We need the lid over the gears of a steering servo. It steadies three of its shafts. Datum: cable-end face, centre plane, seam; mm, heights upward.

- Outline at the seam 28.5 x 13.2, corners R0.6. The case below has tongues 0.55 in from the outside, 0.6 high. Its cradle stands inside the lid and guides it on: x 3.6 to 10.6, 11.1 wide at the seam, up to 4.75.
- x 7.3: brass bush Ø7.44 x 1.3, underside at 9.15, loaded sideways with 55 N. The Ø6.02 output passes up through it; the lid must end at 11.0 round it.
- x 14.55: pin Ø1.5, top at 10.6, about 55 N; gear below it ends at 9.0.
- x 21.15: pin Ø1.0, top at 6.75; gear ends at 5.0. On this gear and the one before, the stub of a ring gate stands round the pin; it needs a recess 0.4 deep in the seat's mouth.
- Wheels turning inside: Ø11.14 to 9.05, Ø10.9 to 4.75, Ø10.94 to 1.9, in the same order.
- Four 1.5 mm thread-forming screws, 1.8 in from the sides, reach 4.55.
- A steering arm sweeps at 11.3.

Wet, dusty use. 200,000 a year.

Every seat faces down, so one straight-pull core can form the bush seat and both pin seats and keep their spacing true. The cover is moulded in PA6-GF30, with 1 mm walls thinned to 0.8 mm beside the wheels.

The roof follows the shafts: 10.7 mm high over the output, about 7.5 mm over the short pin. The long pin's hole ends at 10.7 mm, so a round boss and a small pip close it with 0.45 mm of plastic. The pip is also where the mould is fed; at 11.15 mm it passes under the arm once the gate's stub is trimmed flush.

A full ring, at least 0.8 mm thick above its lead-in, holds the bush. The pin seats are size on size with the pins and have tapered mouths, because the pins enter blind. Pilot holes of 1.2 mm take the screws; the two near the output run on to 9.95 mm, to core out the tall posts.

CAD program (CadQuery, mm):

```python
"""Top cover. Origin: cable end, on the upper seam."""

import math
import cadquery as cq

SHORT_PIN_CENTRES = 6.6
OUTPUT_CENTRES = 7.25
OUTPUT_X = 7.3
LONG_PIN_X = OUTPUT_X + OUTPUT_CENTRES
SHORT_PIN_X = LONG_PIN_X + SHORT_PIN_CENTRES
CASE_L, CASE_W, CORNER_R = 28.5, 13.2, 0.6
WALL, LEAST_WALL = 1.0, 0.8
DRAFT = 0.6
BOTTOM_H, MIDDLE_H, TOP_H = 6.2, 13.0, 10.7
TONGUE_INSET, TONGUE_H, TONGUE_PLAY, TONGUE_ROOM = 0.55, 0.6, 0.03, 0.1  # stepped rim at both seams
LEAD_IN, SMALL_LEAD_IN, INSIDE_R = 0.3, 0.15, 0.3
SCREW_L = 23
SCREW_HEAD_H = 1.24
SCREW_INSET = 1.8
SCREW_PILOT_D = 1.2
SCREW_TIP_ROOM = 0.6
POST = 3.3  # side of a corner post, and of the recess for a screw head
POST_R = 1.5
RECESS_H = 0.75
BOTTOM_Z = round(SCREW_HEAD_H - RECESS_H, 2)  # the servo stands on its screw heads
LOWER_SEAM_Z = BOTTOM_Z + BOTTOM_H
DECK_Z = LOWER_SEAM_Z + MIDDLE_H  # upper seam; levels below are measured from it
STEP_X, STEP_R, BEVEL = LONG_PIN_X, 0.3, 0.85
LOW_DECK_H = 7.7
SHOULDER_X, SHOULDER_END_H = 18.7, 5.4
PAD_W, PAD_TOP_X, PAD_FOOT_X = 12.1, 26.3, 27.5
PANEL_X, PANEL_L, PANEL_W, PANEL_DEPTH, PANEL_R = 22.3, 7.0, 11.0, 0.2, 0.3
MARK_X, MARK_D, MARK_PIP_D, MARK_DEPTH = 20.4, 1.6, 0.7, 0.12
COLLAR_D, COLLAR_H = 8.6, 0.3
BOSS_D, BOSS_H = 8.1, 0.1
PIP_D, PIP_H = 2.5, 0.35
EDGE_R = 0.2
HIGH_CEILING = TOP_H - WALL
LOW_CEILING = LOW_DECK_H - PANEL_DEPTH - WALL
SEAT_WALL, SEAT_MOUTH_H = 0.8, 0.2  # round pins and bush, and the depth of each seat's lead-in
MOTOR_LEVEL = -2.4
HEAD_ROOM = 0.1
GAP = 0.15
GATE_RELIEF = 0.4
LONG_PIN_D, LONG_PIN_L, LONG_PIN_LEVEL = 1.5, 13, MOTOR_LEVEL  # its lower end stands in the case below
SHORT_PIN_D, SHORT_PIN_L, SHORT_PIN_LEVEL = 1.0, 6.5, 0.25
WHEEL_1_LEVEL = -1.5
WHEEL_1_T = 0.9
WHEEL_2_LEVEL = WHEEL_1_LEVEL + WHEEL_1_T + GAP
WHEEL_2_T = 2.35
WHEEL_3_LEVEL, WHEEL_3_T = WHEEL_2_LEVEL + WHEEL_2_T + GAP, 2.7
PINION_2_TOP = 5.0
PINION_3_TOP = 9.0
OUTPUT_LEVEL, OUTPUT_WHEEL_T = WHEEL_3_LEVEL + WHEEL_3_T + GAP, 4.15
COLLAR_BORE = 6.3
BUSH_D = 7.4
BUSH_H = 1.3
BUSH_LEVEL = OUTPUT_LEVEL + OUTPUT_WHEEL_T + HEAD_ROOM
CENTRE = (CASE_L / 2, 0, 0)
SCREWS = [(x, side * (CASE_W / 2 - SCREW_INSET)) for x in (SCREW_INSET, CASE_L - SCREW_INSET) for side in (-1, 1)]


def lean(height):
    """How far a drafted wall moves in over this height."""
    return height * math.tan(math.radians(DRAFT))


def across(points, width):
    """A side profile (x, z), extruded evenly about the middle of the case."""
    return cq.Workplane("XZ", origin=(0, width / 2, 0)).polyline(points).close().extrude(width)


def turned(points, x, y, z):
    """A profile (radius, height), revolved about an upright axis."""
    return cq.Workplane("XZ", origin=(x, y, z)).polyline(points).close().revolve(360, (0, 0, 0), (0, 1, 0))


def between_posts(wall, inset=0.0):
    """The outline inside the walls and the four screw posts."""
    return (
        cq.Sketch()
        .rect(CASE_L - 2 * (wall + inset), CASE_W - 2 * (POST + inset))
        .rect(CASE_L - 2 * (POST + inset), CASE_W - 2 * (wall + inset))
        .clean()
        .vertices("not (<X or >X or <Y or >Y)")
        .fillet(POST_R + inset)
        .reset()
    )


def room(depth):
    """The drafted inside of a case piece, between its four screw posts."""
    mouth, end = (
        between_posts(WALL, inset).vertices("<X or >X or <Y or >Y").fillet(1.5 * INSIDE_R).reset()
        for inset in (0, lean(depth))
    )
    return (
        cq.Workplane(origin=CENTRE)
        .placeSketch(mouth, end.moved(cq.Location((0, 0, depth))))
        .loft(ruled=True)
        .faces(">Z")
        .edges()
        .fillet(INSIDE_R)
    )


def high_deck_outline(z, inset, corner_r, step_r):
    return (
        cq.Sketch()
        .push([(STEP_X / 2, 0)])
        .rect(STEP_X - 2 * inset, CASE_W - 2 * inset)
        .reset()
        .vertices("<X")
        .fillet(corner_r)
        .reset()
        .vertices(">X")
        .fillet(step_r)
        .reset()
        .moved(cq.Location((0, 0, z)))
    )


bevel_level = TOP_H - BEVEL
shoulder_slope = (LOW_DECK_H - SHOULDER_END_H) / (CASE_L - SHOULDER_X)
pad_foot_h = LOW_DECK_H - (PAD_FOOT_X - SHOULDER_X) * shoulder_slope
# Low deck, and the high deck up to its bevel
cover = (
    cq.Workplane(origin=CENTRE)
    .placeSketch(cq.Sketch().rect(CASE_L, CASE_W).vertices().fillet(CORNER_R).reset())
    .extrude(LOW_DECK_H, taper=DRAFT)
)
high_deck = (
    cq.Workplane()
    .placeSketch(high_deck_outline(LOW_DECK_H, lean(LOW_DECK_H), CORNER_R - lean(LOW_DECK_H), STEP_R))
    .extrude(bevel_level - LOW_DECK_H, taper=DRAFT)
)
cover = cover.union(high_deck)
# Shoulders fall toward the far end, each side of the pad
cover = cover.cut(
    across([(SHOULDER_X, LOW_DECK_H), (CASE_L, SHOULDER_END_H), (CASE_L, LOW_DECK_H)], 2 * CASE_W)
)
cover = (
    cover.faces()
    .filter(lambda face: 0.9 < face.normalAt().z < 0.99)
    .edges("not <X")
    .fillet(1.5 * EDGE_R)
)
pad = across(
    [
        (SHOULDER_X - WALL, LOW_DECK_H),
        (SHOULDER_X - WALL, pad_foot_h - WALL),
        (PAD_FOOT_X, pad_foot_h - WALL),
        (PAD_FOOT_X, pad_foot_h),
        (PAD_TOP_X, LOW_DECK_H),
    ],
    PAD_W,
)
pad = pad.edges(
    cq.selectors.BoxSelector((SHOULDER_X, -CASE_W, pad_foot_h + EDGE_R), (CASE_L, CASE_W, TOP_H))
).fillet(EDGE_R)
cover = cover.union(pad)
# Bevel of the high deck
bevel = (
    cq.Workplane()
    .placeSketch(
        high_deck_outline(
            bevel_level, lean(bevel_level), CORNER_R - lean(bevel_level), STEP_R - lean(bevel_level - LOW_DECK_H)
        ),
        high_deck_outline(TOP_H, lean(bevel_level) + BEVEL, STEP_R, EDGE_R),
    )
    .loft(ruled=True)
)
cover = cover.union(bevel, clean=False)
# Round boss over the last pinion, its pip, and the collar
boss_r, boss_top = BOSS_D / 2, TOP_H + BOSS_H
boss = turned(
    [
        (0, LOW_DECK_H),
        (boss_r + lean(BEVEL * 3), LOW_DECK_H),
        (boss_r, boss_top - BEVEL),
        (boss_r - BEVEL, boss_top),
        (0, boss_top),
    ],
    LONG_PIN_X, 0, 0,
)
pip = (
    cq.Workplane(origin=(LONG_PIN_X, 0, boss_top))
    .circle(PIP_D / 2)
    .extrude(PIP_H)
    .edges(">Z")
    .fillet(1.5 * EDGE_R)
)
collar = (
    cq.Workplane(origin=(OUTPUT_X, 0, TOP_H))
    .circle(COLLAR_D / 2)
    .extrude(COLLAR_H)
    .edges(">Z")
    .fillet(EDGE_R / 2)
)
for raised in (boss, pip, collar):
    cover = cover.union(raised, clean=False)
# Panel recess with its round mark
panel = (
    cq.Workplane(origin=(PANEL_X, 0, LOW_DECK_H))
    .placeSketch(cq.Sketch().rect(PANEL_L, PANEL_W).vertices().fillet(PANEL_R).reset())
    .extrude(-PANEL_DEPTH, taper=10)
)
mark = (
    cq.Workplane(origin=(MARK_X, 0, LOW_DECK_H - PANEL_DEPTH))
    .circle(MARK_D / 2)
    .circle(MARK_PIP_D / 2)
    .extrude(-MARK_DEPTH)
)
cover = cover.cut(panel, clean=False).cut(mark, clean=False)

# Gear room, under a ceiling that follows the decks
low_ceiling = across(
    [
        (STEP_X - WALL, LOW_CEILING),
        (PAD_TOP_X - WALL / 2, LOW_CEILING),
        (CASE_L - WALL, SHOULDER_END_H - WALL),
        (CASE_L, SHOULDER_END_H - WALL),
        (CASE_L, TOP_H),
        (STEP_X - WALL - lean(TOP_H - LOW_CEILING), TOP_H),
    ],
    2 * CASE_W,
)
boss_room = (
    cq.Workplane(origin=(LONG_PIN_X, 0, LOW_CEILING))
    .circle(BOSS_D / 2 - WALL)
    .extrude(TOP_H - LOW_CEILING, taper=DRAFT)
)
gear_room = room(HIGH_CEILING).cut(low_ceiling.cut(boss_room), clean=False)
cover = cover.cut(gear_room, clean=False)
# The side walls are hollowed a little beside the wheels
scoop_r = CASE_W / 2 - LEAST_WALL
for x, top in ((OUTPUT_X, BUSH_LEVEL), (LONG_PIN_X, OUTPUT_LEVEL), (SHORT_PIN_X, WHEEL_3_LEVEL)):
    scoop = cq.Workplane(origin=(x, 0, 0)).circle(scoop_r).extrude(top + GAP, taper=DRAFT)
    cover = cover.cut(scoop, clean=False)
# Room in the rim for the tongues of the middle case
rebate = (
    cq.Workplane(origin=CENTRE)
    .placeSketch(between_posts(TONGUE_INSET - TONGUE_PLAY))
    .extrude(TONGUE_H + TONGUE_ROOM)
)
cover = cover.cut(rebate, clean=False)
bush_seat = (
    cq.Workplane(origin=(OUTPUT_X, 0, BUSH_LEVEL))
    .circle(BUSH_D / 2 + SEAT_WALL)
    .extrude(HIGH_CEILING - BUSH_LEVEL)
)
bush_bore = turned(
    [
        (0, 0),
        (BUSH_D / 2 + LEAD_IN, 0),
        (BUSH_D / 2, SEAT_MOUTH_H),
        (BUSH_D / 2, BUSH_H),
        (COLLAR_BORE / 2, BUSH_H),
        (COLLAR_BORE / 2, TOP_H),
        (0, TOP_H),
    ],
    OUTPUT_X, 0, BUSH_LEVEL,
)
cover = cover.union(bush_seat, clean=False).cut(bush_bore, clean=False)
# Upper seats of the gear pins
for x, pin_d, mouth, ceiling, pin_top in (
    (LONG_PIN_X, LONG_PIN_D, PINION_3_TOP + HEAD_ROOM, HIGH_CEILING, LONG_PIN_LEVEL + LONG_PIN_L),
    (SHORT_PIN_X, SHORT_PIN_D, PINION_2_TOP + HEAD_ROOM, LOW_CEILING, SHORT_PIN_LEVEL + SHORT_PIN_L),
):
    seat = cq.Workplane(origin=(x, 0, mouth)).circle(pin_d / 2 + SEAT_WALL).extrude(ceiling - mouth)
    bore = turned(
        [
            (0, 0),
            (pin_d / 2 + LEAD_IN, 0),
            (pin_d / 2 + LEAD_IN, GATE_RELIEF),
            (pin_d / 2, GATE_RELIEF + SEAT_MOUTH_H),
            (pin_d / 2, pin_top + HEAD_ROOM - mouth),
            (0, pin_top + HEAD_ROOM - mouth),
        ],
        x, 0, mouth,
    )
    cover = cover.union(seat, clean=False).cut(bore, clean=False)
# Pilot holes, in which the case screws form their threads; they core the posts too
screw_tip = BOTTOM_Z + RECESS_H + SCREW_L - DECK_Z
for places, depth in ((SCREWS[:2], bevel_level - WALL / 2), (SCREWS[2:], screw_tip + SCREW_TIP_ROOM)):
    for x, y in places:
        pilot = turned(
            [
                (0, 0),
                (SCREW_PILOT_D / 2 + SMALL_LEAD_IN, 0),
                (SCREW_PILOT_D / 2, LEAD_IN),
                (SCREW_PILOT_D / 2, depth),
                (SCREW_PILOT_D / 4, depth + SCREW_TIP_ROOM),
                (0, depth + SCREW_TIP_ROOM),
            ],
            x, y, 0,
        )
        cover = cover.cut(pilot, clean=False)

result = cover
```
